When a delivery robot parks on its dock, two sprung pins up to 10 mm across press up against contacts under its belly and pass 21 A at 48 V. This part is one of the two contacts. The pins stand 90 mm apart across the robot, and the robot may stop 25 mm off sideways and 50 mm off lengthways. The contact lies flat against the underside of an insulating board 10 mm thick. Measured from the contact's centre, the board has 6.6 mm holes 55 mm ahead and 55 mm behind, through which it is held, and the cable joins on top at one of them. The other contact's centre is 90 mm to the side and must never be bridged by a pin. Rain, salt and grit reach the underside, and pins scrape across it daily. Make 200 a year.

With the parking error and half a pin's width, contact can fall 30 mm to the side and 55 mm lengthways of centre. A plate of 70 x 140 mm covers that with at least 5 mm to spare. It also leaves 20 mm to its neighbour, twice a pin's width.

Copper 3 mm thick is far more than 21 A needs: end to end the plate has about 11 micro-ohms. The thickness is there for wear and to hold two pressed-in M6 studs with flush heads, in 6 mm holes 110 mm apart. Nothing then stands proud to catch a sliding pin. The plate is laser-cut, with 8 mm corner radii, and nickel-plated against corrosion.

The part in build123d (millimetres):

```python
"""Charging plate."""

from build123d import *

SIDES = (1, -1)
SHEET_T = 3
CONTACT_SIZE = (70, 140)
CONTACT_STUD = 55


def outline(corners, radius=0, grow=0):
    """A polygon, grown by so much, with all its corners rounded."""
    area = sum(a[0] * b[1] - a[1] * b[0] for a, b in zip(corners, [*corners[1:], corners[0]]))
    with BuildSketch() as shape:
        Polygon(*(corners if area > 0 else corners[::-1]), align=None)
        if grow:
            offset(amount=grow, kind=Kind.INTERSECTION)
        if radius:
            fillet(shape.vertices(), radius)
    return shape.sketch


def rounds(*circles):
    """A sketch of (x, y, diameter) circles."""
    with BuildSketch() as shape:
        for x, y, d in circles:
            with Locations((x, y)):
                Circle(d / 2)
    return shape.sketch


def plate(corners, radius, thickness, holes=(), windows=None):
    """A flat piece on z = 0, with (x, y, diameter) holes."""
    with BuildPart() as body:
        with BuildSketch():
            add(outline(corners, radius))
            if holes:
                add(rounds(*holes), mode=Mode.SUBTRACT)
            if windows:
                add(windows, mode=Mode.SUBTRACT)
        extrude(amount=thickness)
    return body.part


def oblong(x0, x1, y0, y1):
    return [(x0, y0), (x1, y0), (x1, y1), (x0, y1)]


w, h = CONTACT_SIZE

result = plate(oblong(-w / 2, w / 2, -h / 2, h / 2), 8, SHEET_T, [(0, way * CONTACT_STUD, 6) for way in SIDES])
```
